The supply cable of a wheel drive plugs into the controller through a window in its cover. This part joins cable and plug, seals the window and protects the cable where it leaves.

- Datum: the cover's flat face, 50 mm high and 19 mm wide, and the window's middle.
- Window: 10 × 26 mm, two corners cut.
- Contact carrier: 9.4 × 25.4 mm, same shape. It reaches 19 mm into the cover and 6 mm out.
- Cable: 11 mm across, leaving square to the face.
- Two M4 pan-head screws, head 8 mm, at 19.25 mm either side of the middle. Their tapped holes go right through the cover's wall, and the screws' thread lock seals them. Each passes a brass sleeve, 6.3 mm outside and 9.5 mm long, that takes the clamp load.
- A pull of 100 N on the cable must not reach the contacts.
- IP54; the cable is bent by hand in fitting.
- 30,000 a year.

One soft part can do all three jobs if it is moulded straight over carrier and cable. TPU is tough and flexible, and it grips the jacket over 29 mm. A pull of 100 N is then about 0.1 MPa on the bond.

The plate is 17 × 49 mm, just inside the cover's face, and 11 mm thick. Counterbores of 1.5 mm leave exactly the 9.5 mm of the brass sleeves, so the screws clamp brass and the TPU does not creep loose. The sleeves' holes are 6.1 mm, a light squeeze. A bead 0.4 mm high runs round the window and is pressed flat when the sleeves touch the cover.

Behind the plate the relief steps from 21 mm down to 18 mm. Two slots, 2 mm wide, cut the tail to a 14 mm core with thin ribs, so it bends gradually with the cable.

CAD program (CadQuery, mm):

```python
"""Cable flange. Moulded on the cable; its origin is the middle of its sealing face."""

import cadquery as cq

PORT_SCREW_Z = 19.25
PORT_WINDOW = (10, 26)
WINDOW_R = 2
WINDOW_KEY = 3.5
CABLE_D = 11
GRIP_T, GRIP_W, GRIP_H, GRIP_R = 11, 17, 49, 4  # the moulded flange
GRIP_SINK_D, GRIP_SINK = 8.4, 1.5
RELIEF = [(21, 26), (18, 35)]  # diameter and reach of the strain relief's barrel and tail
RELIEF_SLOTS, RELIEF_SLOT_W, RELIEF_SLOT_D, RELIEF_RIBS = (27, 31), 2, 14, (4, 2.4)  # ribs above and below, and at the sides
PIN_MARK_D, PIN_MARK_X, PIN_MARK_Z = 2, 5, 12
FACE_MARK_D, FACE_MARK_Z = 2.4, 12.5
INSERT_BACK = 6
INSERT_PLAY = 0.3
BEAD_OUT, BEAD_W, BEAD_H = 2.5, 1.3, 0.4  # the sealing bead round the window
LIMITER_HOLE = 6.1


def across(x):
    """The plane across the cable at x; its axes are y and z."""
    return cq.Workplane("YZ", origin=(x, 0, 0))


def rounded_block(x, width, height, length, radius):
    """A block along the cable from x, with rounded corners."""
    return across(x).rect(width, height).extrude(length).edges("|X").fillet(radius)


def port_plug(inset, length):
    """The plug that passes the window: two corners are cut, so that it goes in one way only."""
    w, h = PORT_WINDOW[0] / 2, PORT_WINDOW[1] / 2
    half = [(w, h - WINDOW_KEY), (w - WINDOW_KEY, h), (-w, h)]
    corners = [(y, side * z) for side in (1, -1) for y, z in half[::side]]
    return (
        across(0).polyline(corners).close().offset2D(-inset).extrude(length)
        .edges("|X").fillet(WINDOW_R - inset)
    )


(barrel_d, barrel_end), (tail_d, tail_end) = RELIEF

grip = rounded_block(0, GRIP_W, GRIP_H, GRIP_T, GRIP_R).faces(">X").edges().fillet(1)

relief = (
    cq.Workplane("XY")
    .polyline([
        (GRIP_T - 3, 0),
        (GRIP_T - 3, (GRIP_W - 1) / 2),
        (GRIP_T + 3, barrel_d / 2),
        (barrel_end, (barrel_d - 0.5) / 2),
        (barrel_end, (tail_d + 1.5) / 2),
        (tail_end, tail_d / 2),
        (tail_end, 0),
    ])
    .close()
    .revolve(360, (0, 0, 0), (1, 0, 0))
    .edges(">X").fillet(0.8)
    .edges(cq.selectors.RadiusNthSelector(-2)).fillet(0.3)  # the barrel's end
    .edges(cq.selectors.RadiusNthSelector(-1)).fillet(0.5)  # the barrel's front
)
flange = grip.union(relief)

slots = [
    (x + RELIEF_SLOT_W / 2, side * (RELIEF_RIBS[1] + barrel_d) / 2)
    for x in RELIEF_SLOTS for side in (-1, 1)
]
for way in (-1, 1):
    flange = flange.cut(
        cq.Workplane("XZ").workplane(offset=way * RELIEF_RIBS[0] / 2)
        .pushPoints(slots)
        .slot2D(barrel_d, RELIEF_SLOT_W, 90)
        .extrude(way * barrel_d)
    )

flange = (
    flange
    .union(across(barrel_end).circle(RELIEF_SLOT_D / 2).extrude(tail_end - barrel_end))
    .cut(across(INSERT_BACK).circle(CABLE_D / 2).extrude(tail_end - INSERT_BACK))
    .cut(port_plug(INSERT_PLAY, INSERT_BACK))
)

bead_w, bead_h = PORT_WINDOW[0] + 2 * BEAD_OUT, PORT_WINDOW[1] + 2 * BEAD_OUT
bead_r = WINDOW_R + BEAD_OUT
bead = rounded_block(-BEAD_H, bead_w, bead_h, BEAD_H, bead_r).cut(
    rounded_block(-BEAD_H, bead_w - 2 * BEAD_W, bead_h - 2 * BEAD_W, BEAD_H, bead_r - BEAD_W)
)
flange = flange.union(bead)

flange = (
    flange.copyWorkplane(across(GRIP_T))
    .pushPoints([(0, side * PORT_SCREW_Z) for side in (-1, 1)])
    .cboreHole(LIMITER_HOLE, GRIP_SINK_D, GRIP_SINK, GRIP_T)
)

for way in (-1, 1):
    flange = flange.cut(
        cq.Workplane("XZ", origin=(0, way * GRIP_W / 2, 0))
        .pushPoints([(PIN_MARK_X, side * PIN_MARK_Z) for side in (-1, 1)])
        .circle(PIN_MARK_D / 2)
        .extrude(way * 2.5)
    )

flange = (
    flange.copyWorkplane(across(GRIP_T))
    .pushPoints([(0, side * FACE_MARK_Z) for side in (-1, 1)])
    .hole(FACE_MARK_D, 0.25)
)

result = flange
```
